Each tail control surface of an unmanned aircraft is a thin wrapped shell that needs holding in shape at its ends and beside its hinges. Six such stiffeners go into each of two surfaces, so 720 are needed a year.

From the hinge line:
- the shell is 0.3 mm thick, with a nose of 5 mm outside radius and two flat flanks that meet 44 mm aft;
- a 2.5 mm hinge rod runs through every stiffener;
- in two of the six, a nylon bush 4 mm in diameter and 3 mm long is bonded in to run on the rod, and takes about 25 N;
- the stiffeners are pushed in from the shell's open end.

At 720 a year, one pattern for all six places saves sorting, so every rib has the bush's 4.2 mm hole. Where there is no bush, the rod simply passes clear.

The ribs are cut on the laser from 1.5 mm phenolic laminate, which bonds well to the laminate shell. The outline lies 0.1 mm inside the skin, so the rib slides in and leaves a glue line. The nose has a 4.6 mm radius, which leaves 2.5 mm of material round the hole. At 25 N the bush presses on it with 25 / (1.5 x 4.2) = 4 MPa.

Toward the trailing edge the rib would run out to a sliver that breaks when it is pushed in. I end it 36 mm behind the hinge, where it is still 1.5 mm high. From there the two flanks are close enough to hold each other.

The part in CadQuery (millimetres):

```python
"""Ruddervator rib."""

import math
import cadquery as cq

GLUE = 0.1  # bond line
RIB_T = 1.5
FLAP_CHORD = 44
FLAP_SKIN = 0.3
RUDDER_R = 5
HINGE_BUSH = (4, 3)
sin, cos = (lambda a, f=f: f(math.radians(a)) for f in (math.sin, math.cos))


def flap_lean(radius):
    """Of the flanks, which run from the round nose to the trailing edge."""
    return math.degrees(math.asin((radius - FLAP_SKIN - GLUE / 2) / FLAP_CHORD))


def flap_section(radius, inset=0, thinnest=0):
    """A round nose about the hinge, and two flanks, as far aft as they lie so far apart."""
    lean, r = flap_lean(radius), radius - inset
    end = min(FLAP_CHORD, (r - thinnest / 2) / sin(lean))
    high = (r - end * sin(lean)) / cos(lean)
    return (
        cq.Workplane("XY")
        .moveTo(r * sin(lean), r * cos(lean))
        .threePointArc((-r, 0), (r * sin(lean), -r * cos(lean)))
        .lineTo(end, -high)
        .lineTo(end, high)
        .close()
    )


radius = RUDDER_R

result = (
    flap_section(radius, FLAP_SKIN + GLUE, RIB_T)
    .moveTo(0, 0)
    .circle(HINGE_BUSH[0] / 2 + GLUE)
    .extrude(RIB_T)
)
```
